A robot's forearm is bolted to its elbow through this part, which also houses three gear pairs for the wrist. Coordinates: y across and z up from the forearm's axis, x forward from the elbow's face.

- Elbow: M6 threads at y ±50, z 47 and -71; a 6 mm dowel hole at (-61, -53) and a 6 mm wide dowel slot at (61, -53). Room behind is 146 mm wide, z -91 to 57.
- Forearm: meets the part at x 12, with eight M6 threads at radius 43 (at 0, 55, 90, 125, 180, 222, 270 and 318 degrees, from y toward z), a 5 mm dowel hole at 28 degrees on the same radius, and a 72 mm centring hub reaching back to x -14.
- Gears on the axis: up to 68 mm across, x -61 to -25. Pinions: 42 mm across, at (±39.1, 8.3) and (0, -53).
- A plate with the motors closes the rear at x -62. It has holes for M5 screws at (±40, -40) and (±15, 45), a 6 mm dowel hole at (-46, -29) and a 6 mm wide dowel slot at (46, -29).
- Load at the forearm: 380 N m bending, 157 N m twist.
- Holds grease, changeable in place.
- Light; 120 a year.

Flange, gear room and screw seats in one light piece call for a casting, and 120 a year suits a sand pattern. A356 is aged to T6 before machining, because the threads and screw seats need its strength.

A 12 mm flange lies between elbow and forearm, and behind it a 62 mm skirt wraps the gears. Both ends are milled, and so is the flange's rear face, which seats on the elbow. The skirt's outside stays as cast. A straight one would not leave the sand cleanly, so it tapers 1.5 degrees toward the rear, 1.6 mm a side over its 62 mm. It narrows at the rear rather than widening at the flange, because the elbow's room leaves only 2 mm above it. Its thinnest wall, beside the upper pinions, is 3.9 mm at the rear, where a straight skirt would have 5.5. The main bore is 70 mm, 1 mm clear of the largest gear all round; the pinions' rooms are 47, with 2.5 mm clear. At the front a 72 mm bore takes the forearm's hub.

The forearm's eight screws go in from behind, with their heads sunk down to the flange. They are unevenly spaced, and the squares of their cosines add up to 3.76, so bending loads the worst, the two at the sides, by 380 / (3.76 x 0.043) = 2350 N, or 2.35 kN.

The rear face has four M5 threads and two dowels for the motor plate. Two M6 plugs in the front face, one at the side and one at the bottom, let grease in and out.

The part in CadQuery (millimetres):

```python
"""Gear case. y and z are from the forearm's axis; the elbow's face, the brief's x 0, is at x 376 here."""

import math
import cadquery as cq

CLEAR_M6, SINK_M6 = 6.6, 11
LEAD_IN = 0.5
STOCK = 3


def polar(r, angle, about=(0, 0)):
    return (about[0] + r * math.cos(math.radians(angle)), about[1] + r * math.sin(math.radians(angle)))


def grid(us, vs):
    return [(u, v) for u in us for v in vs]


def both(v):
    return (-v, v)


ELBOW_X1 = 376
NOSE_X1 = 388
NOSE_SCREWS, NOSE_DOWELS = grid(both(50), (47, -71)), grid(both(61), (-53,))  # from the forearm's axis
WRIST_MODULE = 1
J4_TEETH = (66, 40)
SHAFT_TEETH = 40
J4_MOTOR_AT = (0, -WRIST_MODULE * sum(J4_TEETH) / 2)
J5_WAY, J6_WAY = 12, 168
J5_MOTOR_AT, J6_MOTOR_AT = polar(WRIST_MODULE * SHAFT_TEETH, J5_WAY), polar(WRIST_MODULE * SHAFT_TEETH, J6_WAY)
CASE_X0 = ELBOW_X1 - 62
HUB_X = ELBOW_X1 - 14
HUB_SPIGOT = 72
HUB_SCREWS = [polar(43, way) for way in (0, 55, 90, 125, 180, 222, 270, 318)]  # the screws' heads lie between the pinions' rooms, or in them
HUB_DOWEL = [polar(43, 28)]
CASE_FILL, CASE_DRAIN = (57, 10), (0, -72)
J4_GEAR_X = CASE_X0 + 24.5
J4_GEAR_W = 12
PINION_ROOM_D = 47
PLATE_SCREWS, PLATE_DOWELS = grid(both(40), (-40,)) + grid(both(15), (45,)), grid(both(46), (-29,))
SKIRT = [(*J5_MOTOR_AT, 29), (*J6_MOTOR_AT, 29), (*J4_MOTOR_AT, 32), *[(y, z, 10) for y, z in PLATE_SCREWS]]
SKIRT_DRAFT = 1.6  # a side, from the flange to the rear: 1.5 degrees, to leave the sand
NOSE_CORNERS, NOSE_CHAMFER = [(-38, -56, 41), (38, -56, 41), (38, 22, 41), (-38, 22, 41)], 3


def across(x):
    """The workplane square to the x axis; its own axes are y and z."""
    return cq.Workplane("YZ", origin=(x, 0, 0))


def bore(at, d, top, floor):
    """Cylinders along the x axis."""
    return across(top).pushPoints(at).circle(d / 2).extrude(floor - top)


def hull(wp, circles, grow=0.0):
    """The outline stretched round circles (u, v, r), given anticlockwise."""
    ways = [
        math.degrees(math.atan2(v2 - v1, u2 - u1) - math.acos((r1 - r2) / math.hypot(u2 - u1, v2 - v1)))
        for (u1, v1, r1), (u2, v2, r2) in zip(circles, circles[1:] + circles[:1])
    ]
    for k, (u, v, r) in enumerate(circles):
        start, sweep = ways[k - 1], (ways[k] - ways[k - 1]) % 360
        first, middle, last = [polar(r + grow, start + f * sweep, (u, v)) for f in (0, 0.5, 1)]
        wp = wp.lineTo(*first) if k else wp.moveTo(*first)
        wp = wp.threePointArc(middle, last)
    return wp.close()


def anticlockwise(circles):
    """Circles in anticlockwise order."""
    return sorted(circles, key=lambda c: math.atan2(c[1] + 10, c[0]))


nose = (
    hull(across(ELBOW_X1), NOSE_CORNERS)
    .extrude(NOSE_X1 - ELBOW_X1)
    .faces(">X")
    .edges()
    .chamfer(NOSE_CHAMFER)
)

skirt = hull(across(CASE_X0), anticlockwise(SKIRT), -SKIRT_DRAFT).workplane(offset=ELBOW_X1 - CASE_X0)
skirt = hull(skirt, anticlockwise(SKIRT)).loft(ruled=True)

# The hub's spigot bore, with its lead-in, and the room behind it
hub_bore = (
    cq.Workplane("XY")
    .polyline(
        [
            (CASE_X0, 0),
            (CASE_X0, HUB_SPIGOT / 2 - 1),
            (HUB_X - 0.5, HUB_SPIGOT / 2 - 1),
            (HUB_X - 0.5, HUB_SPIGOT / 2),
            (NOSE_X1 - LEAD_IN, HUB_SPIGOT / 2),
            (NOSE_X1, HUB_SPIGOT / 2 + LEAD_IN),
            (NOSE_X1, 0),
        ]
    )
    .close()
    .revolve(360, (0, 0, 0), (1, 0, 0))
)

case = nose.union(skirt).cut(hub_bore)

# Pinion rooms
case = case.cut(bore([J4_MOTOR_AT], PINION_ROOM_D, CASE_X0, J4_GEAR_X + J4_GEAR_W + 1.5))
case = case.cut(bore([J5_MOTOR_AT, J6_MOTOR_AT], PINION_ROOM_D, CASE_X0, J4_GEAR_X))

# Hub screws, their heads sunk from the rear, and the hub's dowel
case = (
    case.cut(bore(HUB_SCREWS, CLEAR_M6, NOSE_X1, ELBOW_X1 - 1))
    .cut(bore(HUB_SCREWS, SINK_M6, CASE_X0, ELBOW_X1))
    .cut(bore(HUB_DOWEL, 5, NOSE_X1, NOSE_X1 - 9))
    .cut(bore(HUB_DOWEL, 4.8, NOSE_X1, NOSE_X1 - 10.5))
)

# Nose screws and dowels
case = case.cut(bore(NOSE_SCREWS, CLEAR_M6, NOSE_X1, ELBOW_X1 - STOCK))
case = case.cut(bore(NOSE_DOWELS, 6, NOSE_X1, ELBOW_X1 - STOCK))

# Fill and drain, tapped M6 at the nose
case = (
    case.cut(bore([CASE_FILL, CASE_DRAIN], 6, NOSE_X1, NOSE_X1 - 10))
    .cut(bore([CASE_FILL], 5, NOSE_X1, J4_GEAR_X - 1))
    .cut(bore([CASE_DRAIN], 5, NOSE_X1, J4_GEAR_X + J4_GEAR_W))
)

# Plate screws, tapped M5, and dowels, with their pilot holes
case = (
    case.cut(bore(PLATE_SCREWS, 5, CASE_X0, CASE_X0 + 12))
    .cut(bore(PLATE_SCREWS, 4.2, CASE_X0, CASE_X0 + 14.1))
    .cut(bore(PLATE_DOWELS, 6, CASE_X0, CASE_X0 + 9))
    .cut(bore(PLATE_DOWELS, 5.8, CASE_X0, CASE_X0 + 10.5))
)

result = case
```
